A toaster's lever is pushed down against this part, which a spring then raises again over 80 mm. Heights are from the underside of a fixed air damper, where the part stops at rest; the datum axis is a 5 mm guide rod.

- Bearings: two bought clip bearings, for 6.2 mm holes in a 1.5 mm seat, 0.8 mm proud on each side.
- The lever slide rests on the upper bearing, with its own bearing's underside at z 64.3. Its lower bearing's underside is at z 1.3 and must not touch.
- Return spring, 10.2 mm across with 0.7 mm wire, hooks on at (0, 19) and pulls up 4.4 N at rest, 10.7 N when down.
- Damper, 16 mm across, at (4, 34); its rod ends in a snap stud for a 3 mm hole.
- Two other carriages fill the space from y -9.5 to +5.5 beside the rod.
- Nothing may hang below z -3.6.
- Warm air with crumbs. Yearly need: 200,000.

The spring pulls 19 mm off the rod, so the part wants to tilt. With bearings 63.5 mm apart, each takes only 10.7 x 19 / 63.5 = 3.2 N, and it slides freely without grease.

I stamp it from 1.5 mm galvanised DX51D, the thickness that the bearings clip into, and bend it into a C. The web is a 5 mm strip standing at y 6.5 to 11.5. That is the free gap between the other carriages and the spring's coils, with 1 mm on one side and 2.4 mm on the other.

The lower flange runs on as a foot to the spring and damper. The spring hooks round a 4 mm neck between two slots. The foot's top face meets the damper's body, so the damper is also the rest stop and no separate one is needed.

The upper flange carries its bearing and reaches across to the web. The lever slide rests on that bearing, so this flange also passes the spring's pull to the slide, up to 10.7 N.

The part in FreeCAD (millimetres):

```python
"""Spring bracket. Its origin is on the rod's axis, 96 mm below the damper's underside. The return spring pulls its foot up against the damper, which sets the rest height; the lever slide only rests on it, and can be lifted off by hand."""

import FreeCAD as App
import Part
from FreeCAD import Vector

ROD_X = 100
GUIDE_T, GUIDE_W, GUIDE_LOW, GUIDE_HIGH, BEARING_D, BEARING_LIP = 1.5, 11, 94.5, 158, 6.2, 0.8
SPRING_Y = 19
DAMPER_AT = (104, 34)
DAMPER_EYE = 3
STACK = GUIDE_T + 2 * BEARING_LIP
GUIDES = [(GUIDE_LOW + k * (STACK + 0.5), GUIDE_HIGH + k * STACK) for k in range(3)]  # undersides of their flanges; only the upper bearings touch


def outline(points, radius, z, t):
    """A polygon with rounded corners."""
    wire = Part.makePolygon([Vector(px, py, z) for px, py in [*points, points[0]]])
    plate = Part.Face(wire).extrude(Vector(0, 0, t))
    corners = [e for e in plate.Edges if e.BoundBox.ZLength > t / 2]
    return plate.makeFillet(radius, corners)


def window(x0, x1, y0, y1, radius, z, t):
    """A rounded rectangle between two corners."""
    return outline([(x0, y0), (x1, y0), (x1, y1), (x0, y1)], radius, z, t)


def bent(y, back, bottom, top, t, width):
    """A strip of sheet bent into a channel that opens towards +x, centred on y."""

    def block(x0, z0, z1, radius):
        box = Part.makeBox(-x0, width, z1 - z0, Vector(x0, y - width / 2, z0))
        bends = [e for e in box.Edges if e.BoundBox.XMax < x0 + 0.01 and e.BoundBox.ZLength < 0.01]
        return box.makeFillet(radius, bends)

    return block(back, bottom, top, 2 * t).cut(block(back + t, bottom + t, top - t, t))


def hook_slots(z, t):
    """The return spring hooks round the neck between these."""
    return [
        window(-1, 1, yc - 4.5 / 2, yc + 4.5 / 2, 0.8, z, t)
        for yc in (SPRING_Y - 8.5 / 2, SPRING_Y + 8.5 / 2)
    ]


t, h, (low, high), (x, y) = GUIDE_T, GUIDE_W / 2, GUIDES[0], (DAMPER_AT[0] - ROD_X, DAMPER_AT[1])
web = -h - 2.75

strip = bent(h + 3.5, web - t / 2, low, high + t, t, 5)

lower = outline(
    [(-h, -h), (h, -h), (h, SPRING_Y), (x + 4.5, y - 4), (x + 4.5, y + 4.5), (x - 4.5, y + 4.5), (-h, SPRING_Y + 6)],
    1, low, t,
)
lower = lower.cut([
    Part.makeCylinder(BEARING_D / 2, t, Vector(0, 0, low)),
    Part.makeCylinder(DAMPER_EYE / 2, t, Vector(x, y, low)),
    *hook_slots(low, t),
])

upper = window(-h, h, -h, h + 7, 1, high, t)
upper = upper.cut(Part.makeCylinder(BEARING_D / 2, t, Vector(0, 0, high)))

result = strip.fuse([lower, upper]).removeSplitter()
Part.show(result)
```
